Connect the main fuse to the contactor of a 48 V skate. The connection carries the whole battery current: about 100 A for most of an hour, and up to 150 A for seconds.

- Both terminals are M8 studs, 14 mm long, 59 mm apart, with their seats in one plane. Nuts are 6.8 mm high.
- The contactor's second stud stands 22 mm to the side of its first. It carries a 16 mm wide cable lug that lies parallel to this connection. The two are at different potentials when the contactor is open, so keep at least 4 mm between them.
- Closed box, some vibration, occasional damp.
- It must come off with a spanner when the fuse holder is changed.
- 300 a year.

With both seats in one plane and only 59 mm apart, a flat bar is shorter and stiffer than a cable with two lugs. I laser-cut it from 3 mm copper and tin it, so that the contact faces don't tarnish.

The bar is 18 mm wide. The neighbouring lug's edge then lies 22 − 9 − 8 = 5 mm away, above the 4 mm asked.

The section is 54 mm², which gives 2.8 A/mm² at 150 A. Beside the 9 mm holes 27 mm² remain, but there the nut and the terminal share the heat. Between the studs the bar has about 19 µΩ and loses 0.4 W at 150 A.

Link and nut take 9.8 mm of the 14 mm stud. Plain nuts alone would not stay tight: copper creeps, the box vibrates, and a loose joint overheats at 100 A. So I put a conical spring washer DIN 6796 for M8 under each of the link's two nuts, with its hollow side to the bar. It is up to 2.6 mm high, which makes 12.4 mm of the 14 mm, and at 18 mm it is no wider than the bar, so the 5 mm to the lug remain. The 9 mm holes leave 1 mm of play for the spacing of the two units. The corners are rounded at 4 mm.

The part in build123d (millimetres):

```python
"""Fuse link. Carries the battery current from the main fuse to the contactor.

A conical spring washer DIN 6796 for M8 goes under each of its two nuts.
"""

from build123d import *

FUSE_AT = (112, 64)
FUSE_STUDS = (-25, 25)
CONTACTOR_AT = (196, 75)
TERMINAL = 8
LINK_W, LINK_T = 18, 3
METRIC = {3: (0.5, 3.4, 5.5, 6.7, 2.5), 4: (0.7, 4.5, 7, 9, 3), 5: (0.8, 5.5, 8.5, 11.2, 4), 6: (1, 6.6, 10, 13.4, 5),
          8: (1.25, 9, 13, 17.9, 6), 10: (1.5, 11, 16, 22.4, 8), 12: (1.75, 13.5, 18, 26.9, 10)}
LINK_L = CONTACTOR_AT[0] - FUSE_AT[0] - FUSE_STUDS[1]

with BuildPart() as part:
    with BuildSketch():
        with Locations((LINK_L / 2, 0)):
            RectangleRounded(LINK_L + LINK_W, LINK_W, 4)
        with Locations((0, 0), (LINK_L, 0)):
            Circle(METRIC[TERMINAL][1] / 2, mode=Mode.SUBTRACT)
    extrude(amount=LINK_T)

result = part.part
```
